Two of these stand under a 193 kg drone, front and rear, and join its body to a pair of skids. We need 120 a year.

Datum: the aircraft's centreline, z = 0 at 16.5 below the body's mounting posts; y is sideways.
- Posts at y = ±95, each with an M8 stud pointing down, inside a 14 mm bush.
- An 80 mm long channel, centred on each bush, stiffens the top of this part.
- Skids: 28 mm tubes running fore and aft, centred at y = ±305, z = -586.5.
- A 20 mm cross brace joins the legs at z = -55.5.
- A bomb of 396 diameter hangs between the legs, its axis at y = 0, z = -280.5. It is lifted in from below and needs at least 40 mm each side.
- Landings up to 0.6 m/s with the bomb on, on rough ground, in all weathers.

One tube bent to a hoop gives both legs and the crossbar without a joint at the shoulders. In 6061, it can be bent soft, welded to its neighbours, then solution treated and aged, which brings back the strength lost in welding.

The tube is 28 mm with a 3 mm wall. Standing, each skid end carries 193 × 9.81 / 4 = 473 N, 210 mm outside its post, so 99 N m. The plain tube sees 74 MPa. The 14.25 mm hole for the bush leaves little over a third of the section modulus, which is why the wall is thick and the stiffening channel is needed there.

The legs splay by 7.5° from y = ±228 to the skids and clear the bomb by 50 mm. The shoulders bend on 56 mm, twice the diameter. Both feet are coped to the skids. Three 3 mm holes under the crossbar vent it for welding.

The part in build123d (millimetres):

```python
"""Leg hoop."""

import functools
import math
from build123d import *

CUT = Mode.SUBTRACT
piece = functools.cache


def sin(angle):
    return math.sin(math.radians(angle))


def cos(angle):
    return math.cos(math.radians(angle))


GEAR_D = 28
HOOP_WALL = 3
GEAR_BEND = 56
TRACK = 610
HOOP_Y = 228
HOOP_Z = 600.5
LEG_BOLT_Y = 95
SKID_Z, COPE_END = GEAR_D / 2, 7
SPLAY = math.degrees(math.atan((TRACK / 2 - HOOP_Y) / (HOOP_Z - SKID_Z)))
BUSH_D = 14
VENT_D = 3
BUSH_HOLE = BUSH_D + 0.25


def holes(points, d):
    return Sketch([Face(Wire.make_circle(d / 2, Plane((x, y, 0)))) for x, y in points])


def bent_tube(points, radius, wall):
    with BuildPart() as p:
        with BuildLine() as path:
            FilletPolyline(*points, radius=radius)
        with BuildSketch(Plane(Vector(points[0]), z_dir=Vector(points[1]) - Vector(points[0]))):
            Circle(GEAR_D / 2)
            Circle(GEAR_D / 2 - wall, mode=CUT)
        sweep(path=path.line)
    return p.part


LEG_END = (TRACK / 2 - COPE_END * sin(SPLAY), SKID_Z - HOOP_Z + COPE_END * cos(SPLAY))
HOOP_PATH = [(0, -LEG_END[0], LEG_END[1]), (0, -HOOP_Y, 0), (0, HOOP_Y, 0), (0, *LEG_END)]
HOOP_VENTS = [(0, y) for y in (-50, 0, 50)]  # for welding


@piece
def make_leg_hoop():
    with BuildPart() as p:
        add(bent_tube(HOOP_PATH, GEAR_BEND, HOOP_WALL))
        extrude(Plane.YZ * holes([(j * TRACK / 2, SKID_Z - HOOP_Z) for j in (-1, 1)], GEAR_D), GEAR_D, both=True, mode=CUT)  # coped to the skids
        extrude(holes([(0, -LEG_BOLT_Y), (0, LEG_BOLT_Y)], BUSH_HOLE), GEAR_D, both=True, mode=CUT)
        extrude(holes(HOOP_VENTS, VENT_D), -GEAR_D, mode=CUT)
    return p.part


result = make_leg_hoop()
```
